- Closes a hand hole in the rear band of a transfer cart. Fitters reach cable glands through it, then shut it.
- Datum: the hole's centre. The hole is 360 wide and 110 high, with 12 mm corners, in 12 mm plate.
- Four M6 threads in the band, 380 × 90 apart.
- Free flat face round the hole: 156 high, centred on it. On one side another fitting begins 215 from the centre.
- No load beyond knocks; dust and some damp.
- One on each cart, 40 a year.

A flat plate is enough, since nothing bears on it but knocks. It is 3 mm DC01 sheet, 400 × 140, laser cut and powder coated against the damp.

That size laps the hole by 20 at each end and by 15 above and below. It leaves 8 mm of the band free above and below, and 15 to the neighbouring fitting. Four 6.6 holes match the threads at 380 × 90, and the corners are rounded to 6 so that they don't catch a sleeve.

It weighs 0.4 × 0.14 × 0.003 × 7850 = 1.3 kg, so a fitter holds it in place with one hand while starting the screws. There is no fold or gasket: it keeps out knocks and coarse dirt, and isn't a sealed lid.

CAD program (CadQuery, mm):

```python
"""Access cover."""

import cadquery as cq

SKIRT_T = 3
HATCH_COVER, HATCH_SCREWS = (400, 140), (380, 90)
CLEAR = {3: 3.4, 4: 4.5, 5: 5.5, 6: 6.6, 8: 9, 10: 11, 12: 13.5, 16: 17.5, 20: 22}

cover = (
    cq.Workplane("XY")
    .rect(*HATCH_COVER)
    .extrude(SKIRT_T)
    .edges("|Z")
    .fillet(6)
    .cut(
        cq.Workplane("XY")
        .rarray(*HATCH_SCREWS, 2, 2)
        .circle(CLEAR[6] / 2)
        .extrude(SKIRT_T)
    )
)

result = cover
```
